- Houses a robot's elbow drive and joins it to the upper arm's tube.
- Datum: the elbow's axis, level, with distances along it from the robot's middle plane.
- Tube: square to the axis, centred at 212 mm, ending 160 mm below it. Its bore is 120 mm, 38 mm deep, with eight holes for sunk M6 screws and one for a 6 mm pin, 18 mm from its end. The joint is also glued.
- The drive slides in from the middle plane's side. The joint's face is at 89 mm. The drive's flange, 145 mm across, seats 28 mm deeper on eight M5 screws (134 mm circle), with a 4 mm pin midway between two of them. Its body is 119.88 mm across. A 98 mm circuit board sits 178 mm deep and is serviced from the far side.
- A wiper seal, 150 mm across and 3 mm wide, is pressed in flush with the joint's face. A cap shuts the far side at 296 mm, with four M4 screws on a 117 mm circle.
- A hose guard needs M5 threads: two on top at 208 and 240 mm, one on the outer side 139 mm below the axis.
- Peak torque 459 N·m. Dust and splashes.
- 40 a year.

A barrel for the drive and a neck that narrows to the tube meet at right angles, hollow throughout for the wires. A356, sand cast round one core, gives that at 40 a year with only a pattern and a core box. The three openings are then milled.

The front is stepped: a seal's seat, a 146 mm counterbore, the ledge for the flange 28 mm down, and a 120 mm bore that centres the drive. A pin in the ledge sets its angle. The rear opens to 105 mm, so the 98 mm board comes out without disturbing the drive. Four M4 threads there take a cap.

The neck ends in a 119.88 mm spigot, 36 mm long, with eight M6 threads and a pin hole. Should the adhesive fail, the hardest-loaded screw carries about 1,800 N at peak torque. A shallow V groove runs over the barrel.

The part in CadQuery (millimetres):

```python
"""Upper bulb. The origin lies in the robot's middle plane, 845 mm below the elbow's axis; y runs along that axis, and z up along the tube."""

import cadquery as cq

UPPER_L = 845
SEAM_3 = 89
TUBE_Y = 212
TUBE_TO = 685
SPIGOT_L = 36
TUBE_SEAT = 120                 # the bored ends of the upper arm's tube
UPPER_ROWS = ((89, 80), (150, 82), (215, 80), (275, 71), (324, 58))
UPPER_NECK = ((685, 212, 68, 68), (730, 210, 72, 70), (790, 205, 81, 72), (840, 200, 88, 70))
UPPER_SPLIT = 296
UPPER_SEAM_Y = 190
UPPER_SEAM_ARC = 210
GROOVE = 1.5
THIN_WALL = 5
CAP_WALL = 3
LIP_T, SEAT_L = 10, 10          # rear lip and cartridge seat of a housing
SLIDE = 0.12                    # clearance on a diameter in a casting's milled bore
PIN_IN = 5
JOINT_SEAL_W = 3
PITCH = {4: 0.7, 5: 0.8}
SCREW_LENGTHS = (5, 6, 8, 10, 12, 14, 16, 18, 20, 22, 25, 30, 35, 40, 45, 50, 55, 60)

# The cartridge
SINK = 5                        # of the crossed roller bearing below the housing's face
CAP_M = 4
LIP = 13
HOUSING_R = 80                  # the housing's outside
MOUTH = 146                     # the housing's counterbore
PILOT = 120                     # the gear case's body
FLANGE_N = 8                    # screws in the flange
RING_W = 15                     # crossed roller bearing
FLANGE = (134, 5, 8)            # circle, thread, thickness
SEAL_SEAT = MOUTH + 4
LEDGE = SINK + RING_W + FLANGE[2]       # below the housing's face

HOOP_SCREWS, HOOP_TOP, HOOP_FOOT = (208, 240), 92, (290, -139)
WALL = THIN_WALL + 1
DEPTH = UPPER_SPLIT - SEAM_3
SPIGOT_D, SPIGOT_BORE = TUBE_SEAT - SLIDE, 100


def radius(y):
    """The bulb's outside, straight from row to row."""
    (y0, r0), (y1, r1) = next(pair for pair in zip(UPPER_ROWS, UPPER_ROWS[1:]) if y <= pair[1][0])
    return r0 + (r1 - r0) * (y - y0) / (y1 - y0)


def oval(wide, deep):
    """An ellipse whose outline starts on +x whichever half axis is the longer, so that lofts don't twist."""
    circle = cq.Wire.makeCircle(1, cq.Vector(0, 0, 0), cq.Vector(0, 0, 1))
    return circle.transformGeometry(cq.Matrix([[wide, 0, 0, 0], [0, deep, 0, 0], [0, 0, 1, 0]]))


def neck(wall=0):
    """The cone from a bulb to the upper arm's tube."""
    wires = [oval(wide - wall, deep - wall).moved(cq.Location(cq.Plane((0, y, z), (0, 1, 0), (0, 0, 1))))
             for z, y, wide, deep in UPPER_NECK]
    return cq.Workplane(obj=cq.Solid.makeLoft(wires))


def across_tube(z):
    """A workplane across the tube's axis, with x along -y."""
    return cq.Workplane(cq.Plane((0, TUBE_Y, z), (0, -1, 0), (0, 0, 1)))


def screw_length(grip, m, share=1.5):
    return min(n for n in SCREW_LENGTHS if n >= grip + share * m)


def thread_depth(grip, m):
    return screw_length(grip, m) - grip + 2 * PITCH[m]


def blind_hole(points):
    """A drilled hole from z = 0 down, through the corners (r, z) of its flank."""
    r, z = points[-1]
    profile = [(0, 0), *points, (0, z - 0.6 * r)]
    return cq.Workplane("XZ").polyline(profile).close().revolve(360, (0, 0, 0), (0, 1, 0)).val()


def tapped(m, thread):
    r = (m - PITCH[m]) / 2
    return blind_hole([(m / 2, 0), (m / 2, -thread), (r, -thread), (r, -thread - 2 * PITCH[m])])


# Bulb and neck, with a fillet where they meet
bulb = (
    cq.Workplane("XY", origin=(0, 0, UPPER_L))
    .spline([(r, y) for y, r in UPPER_ROWS])
    .lineTo(0, UPPER_ROWS[-1][0])
    .lineTo(0, UPPER_ROWS[0][0])
    .close()
    .revolve(360, (0, 0, 0), (0, 1, 0))
)
link = (
    bulb.union(neck())
    .edges(cq.selectors.BoxSelector((-100, 90, 700), (100, 320, 835), boundingbox=True))
    .fillet(6)
)

# Groove over the bulb's top
seam_r = radius(UPPER_SEAM_Y)
seam = (
    cq.Workplane("YZ", origin=(0, 0, UPPER_L))
    .polyline([(UPPER_SEAM_Y, seam_r - GROOVE),
               (UPPER_SEAM_Y - 2 * GROOVE, seam_r + GROOVE),
               (UPPER_SEAM_Y + 2 * GROOVE, seam_r + GROOVE)])
    .close()
    .revolve(UPPER_SEAM_ARC, (0, 0, 0), (1, 0, 0))
    .rotate((0, 0, UPPER_L), (0, 1, UPPER_L), -UPPER_SEAM_ARC / 2)
)
link = link.cut(seam)

# Face for the cap
link = link.cut(cq.Workplane("XZ", origin=(0, UPPER_SPLIT, UPPER_L)).rect(400, 400).extrude(-50))

# Spigot for the tube
link = link.union(across_tube(TUBE_TO).circle(SPIGOT_D / 2).extrude(-SPIGOT_L))

# Room for the drive: the seal's stepped seat, then counterbore, ledge and pilot bore for a cartridge
first, last = SEAT_L + LEDGE + 12, DEPTH - LIP_T - 6
flank = [(radius(SEAM_3 + d) - WALL, d) for d in (first + (last - first) * k / 4 for k in range(5))]
lip_r = round(2 * (radius(UPPER_SPLIT) - LIP)) / 2
drive_room = (
    cq.Workplane("XY", origin=(0, SEAM_3, UPPER_L))
    .spline(flank)
    .lineTo(lip_r, DEPTH - LIP_T)
    .lineTo(lip_r, DEPTH + 1)
    .lineTo(0, DEPTH + 1)
    .lineTo(0, -1)
    .lineTo(SEAL_SEAT / 2, -1)
    .lineTo(SEAL_SEAT / 2, JOINT_SEAL_W)
    .lineTo(MOUTH / 2, JOINT_SEAL_W)
    .lineTo(MOUTH / 2, LEDGE)
    .lineTo(PILOT / 2, LEDGE)
    .lineTo(PILOT / 2, LEDGE + SEAT_L)
    .close()
    .revolve(360, (0, 0, 0), (0, 1, 0))
)

# The neck's room, kept off the cartridge's seat and narrowed to the spigot's bore
seat_rib = (
    cq.Workplane("XZ", origin=(0, SEAM_3, UPPER_L))
    .circle(HOUSING_R + 4)
    .extrude(-(LEDGE + SEAT_L + 8))
)
bore_r = SPIGOT_BORE / 2
shoulder = (
    cq.Workplane("YZ", origin=(0, TUBE_Y, TUBE_TO))
    .polyline([(0, -1), (-bore_r - 30, -1), (-bore_r - 30, 36), (-bore_r, 6), (0, 6)])
    .close()
    .revolve(360, (0, 0, 0), (0, 1, 0))
)
spigot_bore = across_tube(TUBE_TO + 6).circle(bore_r).extrude(-(SPIGOT_L + 7))
neck_room = neck(WALL + 1.5).cut(seat_rib).cut(shoulder).union(spigot_bore)

link = link.cut(drive_room.union(neck_room))

# Ledge: the flange's screws and a dowel, reamed tight
ledge = cq.Workplane("XZ", origin=(0, SEAM_3 + LEDGE, UPPER_L))
flange_hole = tapped(FLANGE[1], thread_depth(FLANGE[2], FLANGE[1]))
pin_r = (CAP_M - 0.02) / 2
pin_hole = blind_hole([(pin_r, 0), (pin_r, -PIN_IN)])
link = link.cut(
    ledge.polarArray(FLANGE[0] / 2, 90, 360, FLANGE_N).eachpoint(lambda loc: flange_hole.moved(loc), True)
)
link = link.cut(
    ledge.polarArray(FLANGE[0] / 2, 90 + 180 / FLANGE_N, 360, 1).eachpoint(lambda loc: pin_hole.moved(loc), True)
)

# The cap's screws
cap_hole = tapped(CAP_M, thread_depth(CAP_WALL, CAP_M))
link = link.cut(
    cq.Workplane("ZX", origin=(0, UPPER_SPLIT, UPPER_L))
    .polarArray(lip_r + (LIP - 1) / 2, 45, 360, 4)
    .eachpoint(lambda loc: cap_hole.moved(loc), True)
)

# The spigot's eight radial screws and its dowel
spigot_side = cq.Workplane("YZ", origin=(bore_r - 5, TUBE_Y, TUBE_TO - SPIGOT_L / 2))
spigot_hole = spigot_side.circle(6 / 2).extrude(20)
for k in range(8):
    link = link.cut(spigot_hole.rotate((0, TUBE_Y, 0), (0, TUBE_Y, 1), 22.5 + 45 * k))
link = link.cut(spigot_side.circle((6 - 0.02) / 2).extrude(20))

# For the hose guard, a hoop in a white and a black half: the white one's two screws on the bulb's top, the black one's on its neck
white_holes = (
    cq.Workplane("XY", origin=(0, 0, UPPER_L + HOOP_TOP - 11))
    .pushPoints([(0, y) for y in HOOP_SCREWS])
    .circle(5 / 2)
    .extrude(-14)
)
black_hole = (
    cq.Workplane("XZ", origin=(0, HOOP_FOOT[0] - 8.5, UPPER_L + HOOP_FOOT[1]))
    .circle(5 / 2)
    .extrude(14)
)
link = link.cut(white_holes).cut(black_hole)

result = link
```
